A cuff just above the knee anchors the hip spring of a lifting suit. Its lining must grip the leg without hurting it.

- Leg over work trousers: an oval about 150 mm front to back and 146 mm wide, with a girth near 480 mm.
- The lining is sewn into a cloth cuff 68 mm high.
- A 50 mm strap closes the cuff. Its loop sits toward the front of the thigh, 66° round from straight ahead, and must not press on the leg.
- The cuff must draw tight on thinner legs.
- The spring pulls up, and up to 20° to the rear, on the back of the cuff with up to 180 N. A webbing link sewn on there runs down to a calf cuff and a stirrup under the shoe, which hold the cuff down.
- Sweat, rain, -10 to 40 °C, all-day wear.
- 400 a year.

The spring's tab and the link are sewn on behind in a stiff stack of webbing, so that is where padding is needed. The rearward part of the pull lands on the front of the thigh instead: at most 180 × sin 20° = 62 N, which the bare strap spreads over about 50 × 110 mm, or 11 kPa through the trousers, and only while the spring is stretched. The pad wraps the back and both sides of the thigh and stops 58° either side of straight ahead. That is 8° past the strap's loop, so the loop lies on foam. The open front, about 110 mm across, lets the cuff close on a thinner leg without a fold of foam under the strap.

Faced closed-cell foam grips cloth, dries quickly and can be sewn at its edge. Four millimetres softens the strap's edges and still bends round the leg without creasing.

It is the full 68 mm height of the cuff, 9 mm past the strap above and below, so wherever there is foam the strap's edge stays off the leg. Flat it is a plain strip about 360 mm long. Laser cutting it from sheet needs no tool, and the leg gives it its shape.

CAD program (build123d, mm):

```python
"""Thigh pad."""

import math
from collections import namedtuple
from build123d import *

RIGHT, LEFT = SIDES = (-1, 1)
CLOTH, WEB = 1, 1.5
NARROW = 25
PLY = WEB + 0.1  # from one layer of a strap to the next
Cuff = namedtuple("Cuff", "x z dip length height front_r rear_r loop_at")
THIGH = Cuff(x=16, z=602, dip=0, length=160, height=68, front_r=70, rear_r=52, loop_at=66)
CUFF_BACK, CUFF_PAD = 26, 4  # half the flat behind
CUFF_LIP = 8


def sin(degrees):
    return math.sin(math.radians(degrees))


def cos(degrees):
    return math.cos(math.radians(degrees))


def tan(degrees):
    return math.tan(math.radians(degrees))


Step = namedtuple("Step", "place length angle radius skew")


class Band:
    """A strip of even thickness, run out in straights and folds from a plane: x along it, y across, z its face."""

    def __init__(self, start, width=NARROW, thick=WEB, edges=None):
        """edges, if the width varies: gives both edges' y at a point of the strip's middle."""
        self.start, self.end, self.steps = start, start.location, []
        self.width, self.thick, self.edges = width, thick, edges

    @property
    def length(self):
        return sum(step.length for step in self.steps)

    @staticmethod
    def hinge(step):
        return Axis((0, 0, math.copysign(step.radius, step.angle)), (sin(step.skew), -cos(step.skew), 0))

    def along(self, step, share):
        """The place part of the way through a step."""
        if not step.angle:
            return step.place * Pos(step.length * share, 0, 0)
        hinge = self.hinge(step)
        creep = hinge.direction * step.length * sin(step.skew) * share
        return step.place * Pos(hinge.position + creep) * Location((0, 0, 0), tuple(hinge.direction), step.angle * share) * Pos(-hinge.position)

    def at(self, distance):
        for step in self.steps:
            if distance <= step.length or step is self.steps[-1]:
                return self.along(step, distance / step.length)
            distance -= step.length

    def run(self, length):
        if self.steps and not self.steps[-1].angle:
            last = self.steps.pop()
            self.end, length = last.place, last.length + length
        self.steps.append(Step(self.end, length, 0, 0, 0))
        self.end = self.along(self.steps[-1], 1)
        return self

    def run_to(self, z):
        return self.run((z - self.end.position.Z) / Plane(self.end).x_dir.Z)

    def fold(self, angle, radius, skew=0):
        """Toward the face if the angle is positive; the radius is that of the strip's middle."""
        self.steps.append(Step(self.end, radius * math.radians(abs(angle)) / cos(skew), angle, radius, skew))
        self.end = self.along(self.steps[-1], 1)
        return self

    def onto(self, point, normal, radius):
        """Runs on to the plane through point, and folds to lie in it."""
        here, normal = Plane(self.end), Vector(normal)
        x, y, z = (normal.dot(way) for way in (here.x_dir, here.y_dir, here.z_dir))
        skew = round(math.degrees(math.atan(y / x)), 6)
        angle = math.degrees(math.atan2(-x / cos(skew), z))
        return self.run((Vector(point) - here.origin).dot(normal) / x - radius * tan(abs(angle) / 2) / cos(skew)).fold(angle, radius, skew)

    def eye(self, radius, lap=14, closing=20, ease=6):
        """Round a bar and back onto itself, where it is sewn; the radius has the fold's sign."""
        way, radius = math.copysign(1, radius), abs(radius)
        slope = (radius * (1 + cos(closing)) - ease * (1 - cos(closing)) - PLY) / sin(closing)
        return self.fold(way * (180 + closing), radius).run(slope).fold(-way * closing, ease).run(lap)

    def follow(self, steps, hand=1):
        for step in steps:
            self.fold(step.angle, step.radius, hand * step.skew) if step.angle else self.run(step.length)
        return self

    def turned(self):
        """The same strip, run out from its other end."""
        return Band(Plane(self.end * Rot(0, 0, 180)), self.width, self.thick, self.edges).follow(self.steps[::-1])

    def on(self, side):
        """As drawn on the left; mirrored on the right."""
        if side == LEFT:
            return self

        def flip(v):
            return Vector(v.X, -v.Y, v.Z)

        edges = self.edges and (lambda point: [-y for y in self.edges(flip(point))[::-1]])
        return Band(Plane(flip(self.start.origin), flip(self.start.x_dir), flip(self.start.z_dir)), self.width, self.thick, edges).follow(self.steps, -1)

    def path(self):
        """The line along its middle."""
        with BuildLine(mode=Mode.PRIVATE) as line:
            for step in self.steps:
                points = [self.along(step, share).position for share in (0, 0.5, 1)]
                ThreePointArc(points) if step.angle else Line(points[0], points[2])
        return line.wire()

    def span(self, place):
        return self.edges(place.position) if self.edges else (-self.width / 2, self.width / 2)

    def section(self, place, skew):
        (low, high), z = self.span(place), self.thick / 2
        return Face(Wire.make_polygon([(-y * tan(skew), y, h) for y, h in ((low, -z), (high, -z), (high, z), (low, z))])).moved(place)

    def solid(self):
        skews = [0, *(step.skew for step in self.steps), 0]
        with BuildPart() as strip:
            for step, before, after in zip(self.steps, skews, skews[2:]):
                count = max(math.ceil(step.length / 10), math.ceil(abs(step.angle) / 15), 3)
                spans = [self.span(self.along(step, k / (3 * count))) for k in range(3 * count + 1)]
                even = all(math.dist(span, spans[0]) < 1e-3 for span in spans)
                if not step.angle:
                    with BuildSketch(Plane(step.place)):
                        with BuildLine():
                            for edge in zip(*spans):
                                start, end = -edge[0] * tan(before), step.length - edge[-1] * tan(after)
                                points = [(start + (end - start) * k / (3 * count), y) for k, y in enumerate(edge)]
                                Line(points[0], points[-1]) if even else Spline(points)
                            for x, span, skew in ((0, spans[0], before), (step.length, spans[-1], after)):
                                Line([(x - y * tan(skew), y) for y in span])
                        make_face()
                    extrude(amount=self.thick / 2, both=True)
                elif even and not step.skew:
                    hinge = self.hinge(step).located(step.place)
                    revolve(self.section(step.place, 0), hinge if step.angle > 0 else -hinge, abs(step.angle))
                else:
                    loft([self.section(self.along(step, k / count), step.skew) for k in range(count + 1)])
        return strip.part


def around(plane, rollers, width=NARROW, thick=WEB):
    """A band drawn taut from roller to roller (x, y, radius) of a plane. It turns left round a positive radius; a point has none."""
    rollers, band, heading = [(*roller, 0)[:3] for roller in rollers], None, 0
    for (x0, y0, r0), (x1, y1, r1) in zip(rollers, rollers[1:]):
        apart = math.hypot(x1 - x0, y1 - y0)
        onward = math.degrees(math.atan2(y1 - y0, x1 - x0) - math.asin((r1 - r0) / apart))
        if band:
            way = math.copysign(1, r0)
            band.fold(way * (way * (onward - heading) % 360), abs(r0))
        else:
            start = plane.location * Pos(x0, y0) * Rot(0, 0, onward) * Pos(0, -r0) * Rot(-90, 0, 0)
            band = Band(Plane(start), width, thick)
        band.run(math.sqrt(apart**2 - (r1 - r0) ** 2))
        heading = onward
    return band


def rim(roller, degrees, run):
    """The point that lies run past a roller, anticlockwise along its tangent at that bearing."""
    x, y, radius = roller
    return x + abs(radius) * cos(degrees) - run * sin(degrees), y + abs(radius) * sin(degrees) + run * cos(degrees)


def cuff_rollers(cuff, grow, way=1):
    """The rounds of a cuff's plan: front, outer rear and inner rear."""
    rear = cuff.rear_r - cuff.length / 2
    return (cuff.length / 2 - cuff.front_r, 0, way * (cuff.front_r + grow)), *((rear, y, way * (cuff.rear_r + grow)) for y in (CUFF_BACK, -CUFF_BACK))


def cuff_layer(cuff, under, thick):
    """It ends just ahead of the loop on each side, and only the strap goes on round the front."""
    front, outer, inner = cuff_rollers(cuff, -under - thick / 2)
    end = cuff.loop_at - CUFF_LIP
    return around(Plane.XY, [rim(front, end, -2), front, outer, inner, front, rim(front, -end, 2)], cuff.height, thick)


result = cuff_layer(THIGH, CLOTH, CUFF_PAD).solid()
```
